- Foundation of a 350 mm linear axis that runs a microplate carrier out of a laboratory machine. One stands on two posts; one hangs under a deck.
- Datum: middle of the underside; y runs along the travel.
- Support: flat faces with M4 threads at x ±25, y ±180. The posts are 20 mm long in y.
- Rail: 24 mm wide, 411 mm long, underside at z 7, tapped M4 from below at y ±60 and ±180. It must lie straight.
- An end bracket closes each end, held by M4 screws at x ±16, z 4. The 62 mm saddle travels between the brackets.
- Load: a 100 N hand on the run-out plate, 175 mm beyond the saddle's middle, gives 17.5 N·m of pitch. The saddle then stands at y -175. On the posts: 16 N·m, and 13.5 N·m of roll.
- Dry, 16 to 26 °C.
- Yearly need: 300.

The bed is 412 mm long, which is the 350 mm travel plus the 62 mm saddle, so the brackets on its ends are also the travel stops. It is milled from 6061-T6 on both faces and black anodised.

- **Rail seat:** 1 mm deep and 24.1 mm wide. The rail is pushed against one wall, which sets it straight; the spare 0.1 mm lets it in.
- **Rail screws:** their heads sink 4.4 mm into the underside. At least two of them lie over the supports and would otherwise hold the bed off.
- **Fixing holes:** at y ±180, so that one pair is beside the saddle when the hand load comes. At 360 mm apart, 0.5 mm of play in the holes turns the bed by less than 0.1°, so it has no dowels.
- **Thickness:** 8 mm leaves 2 mm of metal above and below the M4 end threads. If the bed alone took the hand's pitch at its weakest section, the stress would be 17,500 N·mm / 403 mm³ = 43 MPa, against about 275 MPa yield.

CAD program (CadQuery, mm):

```python
"""Long bed."""

import cadquery as cq

BED_W = 60
BED_T = 8
SADDLE = (40, 62)
RAIL = (24, 8.5)
RAIL_Z = 7
SADDLE_HOLES = (14, 25)
END_HOLES = 16
TRAVEL = {"Long": 350, "Cross": 220, "Short": 110, "Focus": 20}
BED_HOLES = {"Long": (-180, 180), "Cross": (-14, 14), "Short": (-14, 14), "Focus": (6, 34)}
PITCH = {3: 0.5, 4: 0.7, 5: 0.8, 6: 1, 8: 1.25}
CLEAR = {3: 3.4, 4: 4.5, 5: 5.5}


def tap(body, face, origin, points, m, depth):
    """A blind thread, with its core hole three pitches deeper."""
    body = body.faces(face).workplane(origin=origin).pushPoints(points).hole(m, depth)
    return (
        body.faces(face)
        .workplane(origin=origin)
        .pushPoints(points)
        .hole(m - PITCH[m], depth + 3 * PITCH[m])
    )


def bed_holes(size):
    return [(x, y) for x in (-SADDLE_HOLES[1], SADDLE_HOLES[1]) for y in BED_HOLES[size]]


def bed_length(size):
    return TRAVEL[size] + SADDLE[1]


def rail_screws(size):
    count = bed_length(size) // 120 + 1
    return [(0, 120 * (k - (count - 1) / 2)) for k in range(count)] if count > 1 else [(0, -20), (0, 20)]


size = "Long"

half = bed_length(size) / 2
end_holes = [(-END_HOLES, 0), (END_HOLES, 0)]

# the rail is set against one wall of this seat
seat = cq.Workplane("XY", origin=(-RAIL[0] / 2, -half, RAIL_Z)).box(
    RAIL[0] + 0.1, 2 * half, BED_T - RAIL_Z, centered=False
)

bed = (
    cq.Workplane("XY")
    .box(BED_W, 2 * half, BED_T, centered=(True, True, False))
    .cut(seat)
    .faces("<Z")
    .workplane(origin=(0, 0, 0))
    .pushPoints(rail_screws(size))
    .cboreHole(CLEAR[4], 2 * 4, 4.4)
    .faces("<Z")
    .workplane(origin=(0, 0, 0))
    .pushPoints(bed_holes(size))
    .hole(CLEAR[4])
)
bed = tap(bed, ">Y", (0, half, BED_T / 2), end_holes, 4, 10)
bed = tap(bed, "<Y", (0, -half, BED_T / 2), end_holes, 4, 10)

result = bed
```
